Inside a ball launcher's box, one part carries column and feeder and ties them to the clamp's mount. Datum C: the column's axis at the platform's top; "ahead" is toward the table, and "left" is as seen from the table.

- The column's foot has a 54 mm radius, with 3.5 mm screws at ±44 mm across, 16 mm ahead and behind. It brings down 6 N m.
- The feed motor hangs with its shaft 42 mm left, 115 mm ahead: 12 mm pilot, three M3 screws, 70.3 mm long. The ball track above has three 2.9 mm screws, 72 mm from that shaft.
- The box's floor lies 75 mm below C. M4 screws come up through seats 70 mm below C, at ±123 mm (37 and 155 mm ahead) and ±66 mm (2 mm ahead).
- The mount's flat back is 186 mm ahead, with M4 threads at ±22 mm, 12 and 34 mm up.
- Two 15 mm cable passages at ±37.5 mm; a 5 x 12 mm duct tab 34 mm ahead.
- 4,000 a year.

Everything here hangs on flat faces, so I fold the part from one 2 mm galvanised sheet. Laser and press brake need no stamping tool at 4,000 a year.

The platform is 222 mm wide. Under its top, 2 mm of steel and a 70.3 mm motor leave 2.7 mm to the floor. Two long side walls, 164 mm from front to back, stand on feet turned outward. The column reaches past the platform's rear edge, so a round tongue carries it, with two short legs of its own.

The four feet hold six M4 clinch nuts, because their screws come from below.

In front, a flange 87 mm wide turns up against the mount. If its bend alone took the column's 6 N m, the stress would be 6,000 / (87 x 2² / 6) = 103 MPa. In fact the feet share it.

Every bend has the same 2 mm inner radius. All holes are cut in the flat, including the slot for the duct's tab.

The model, in CadQuery:

```python
"""Chassis."""

import math
import cadquery as cq

STEEL, BEND_R = 2, 2  # all sheet steel, and its inner bend radius
DUCT_WALL = 2.5
CLEAR = {2.2: 2.5, 2.9: 3.2, 3: 3.4, 3.5: 3.9, 4: 4.5}
BOX_WALL = 3
RECESS_W = 87
RECESS_Y = -189
FOOT_Z = 8
FOOT_SCREWS = [(x, y) for x in (-123, 123) for y in (-155, -37)]
REAR_FOOT_SCREWS = [(-66, -2), (66, -2)]
MOUNT_SCREWS = [(x, z) for x in (-22, 22) for z in (90, 112)]
CHASSIS_Z, CHASSIS_W, CHASSIS_FOOT, CHASSIS_FRONT, CHASSIS_BACK = 78, 222, 21, -178, -14
REAR_LEG_X, REAR_LEG = 54, (-10, 6, 22)  # under the column: its front, and its back at the foot and at the top
FEED_X, FEED_Y = -42, -115
TRACK_BOSS_R = 72
TRACK_BOSS_ANGLES = (130, 215, 330)
RISER_TAB = (-34, 12)  # middle and length of the tab that stands in the chassis
COLUMN_FOOT_R = 54
COLUMN_SCREWS = [(x, y) for x in (-44, 44) for y in (-16, 16)]
LOOM_FLOOR_X = 37.5
LOOM_HOLE = 15  # a loom's plug passes it lengthwise; a split grommet then closes it
CLINCH = {3: (4.2, 6.3, 1.5), 4: (5.4, 7.9, 2)}  # clinch nuts: hole, body and height
GEARBOX_OFF = 7
GEARBOX_PILOT = 12
GEARBOX_SCREWS = [(15.5 * math.cos(math.radians(a)), 15.5 * math.sin(math.radians(a)) - GEARBOX_OFF) for a in (30, 150, 270)]


def polar(r, angle):
    return r * math.cos(math.radians(angle)), r * math.sin(math.radians(angle))


def sheet_bend(body, inner, outer):
    """Rounds a sharp bend, given the middles of its inner and outer edges."""
    nearest = cq.selectors.NearestToPointSelector
    return body.edges(nearest(inner)).fillet(BEND_R).edges(nearest(outer)).fillet(STEEL + BEND_R)


def sheet_leg(x, y0, y1):
    """Half the floor, an upright with its outside at x, and the foot."""
    leg = (
        cq.Workplane("XZ", origin=(0, y1, 0))
        .polyline([
            (0, 0), (x, 0), (x, STEEL - drop), (x + CHASSIS_FOOT, STEEL - drop),
            (x + CHASSIS_FOOT, -drop), (x - STEEL, -drop), (x - STEEL, -STEEL), (0, -STEEL),
        ])
        .close()
        .extrude(y1 - y0)
    )
    middle = (y0 + y1) / 2
    leg = sheet_bend(leg, (x - STEEL, middle, -STEEL), (x, middle, 0))
    return sheet_bend(leg, (x, middle, STEEL - drop), (x - STEEL, middle, -drop))


TRACK_BOSSES = [polar(TRACK_BOSS_R, a) for a in TRACK_BOSS_ANGLES]
FEED_MOTOR_SCREWS = [(FEED_X + y, FEED_Y - x) for x, y in GEARBOX_SCREWS]
MOUNT_FLANGE_Y = RECESS_Y + BOX_WALL

reach, half, drop = STEEL + BEND_R, CHASSIS_W / 2, CHASSIS_Z - FOOT_Z

# floor and side legs
side = sheet_leg(half, CHASSIS_FRONT, CHASSIS_BACK).edges("|Z and >X").fillet(3)

# rear legs, which taper towards the foot
front, heel, back = REAR_LEG
taper = (
    cq.Workplane("YZ")
    .polyline([(back, -reach), (heel, reach - drop), (heel, -drop), (back, -drop)])
    .close()
    .extrude(REAR_LEG_X + 2 * CHASSIS_FOOT)
)
rear = sheet_leg(REAR_LEG_X, front, back).cut(taper).edges("|Z and >X").fillet(3)

# floor under the column
column_floor = (
    cq.Workplane("XY")
    .rect(2 * (REAR_LEG_X - reach), 3 * COLUMN_FOOT_R)
    .extrude(-STEEL)
    .intersect(cq.Workplane("XY").circle(COLUMN_FOOT_R + 1).extrude(-STEEL))
)

# mount flange
flange_top = BEND_R + 41
flange = (
    cq.Workplane("YZ")
    .polyline([
        (CHASSIS_FRONT, 0), (CHASSIS_FRONT, -STEEL), (MOUNT_FLANGE_Y, -STEEL),
        (MOUNT_FLANGE_Y, flange_top), (MOUNT_FLANGE_Y + STEEL, flange_top), (MOUNT_FLANGE_Y + STEEL, 0),
    ])
    .close()
    .extrude(RECESS_W / 2, both=True)
)
flange = sheet_bend(flange, (0, MOUNT_FLANGE_Y + STEEL, 0), (0, MOUNT_FLANGE_Y, -STEEL))
flange = flange.edges("|Y and >Z").fillet(4)

chassis = (
    side.mirror("YZ", union=True)
    .union(rear.mirror("YZ", union=True))
    .union(column_floor)
    .union(flange)
)

# holes in the feet and the flange
chassis = chassis.cut(
    cq.Workplane("XY", origin=(0, 0, -drop))
    .pushPoints(FOOT_SCREWS + REAR_FOOT_SCREWS)
    .circle(CLINCH[4][0] / 2)
    .extrude(STEEL)
)
chassis = chassis.cut(
    cq.Workplane("XZ", origin=(0, MOUNT_FLANGE_Y, 0))
    .pushPoints([(x, z - CHASSIS_Z) for x, z in MOUNT_SCREWS])
    .circle(CLEAR[4] / 2)
    .extrude(-STEEL)
)

# holes in the floor
for spots, d in (
    (COLUMN_SCREWS, CLEAR[3.5]),
    ([(FEED_X + x, FEED_Y + y) for x, y in TRACK_BOSSES], CLEAR[2.9]),
    (FEED_MOTOR_SCREWS, CLEAR[3]),
    ([(FEED_X, FEED_Y)], GEARBOX_PILOT + 0.3),
    ([(-LOOM_FLOOR_X, 0), (LOOM_FLOOR_X, 0)], LOOM_HOLE),
):
    chassis = chassis.cut(cq.Workplane("XY").pushPoints(spots).circle(d / 2).extrude(-STEEL))
chassis = chassis.cut(
    cq.Workplane("XY")
    .center(0, RISER_TAB[0])
    .rect(2 * DUCT_WALL + 0.3, RISER_TAB[1] + 0.3)
    .extrude(-STEEL)
)

result = chassis
```
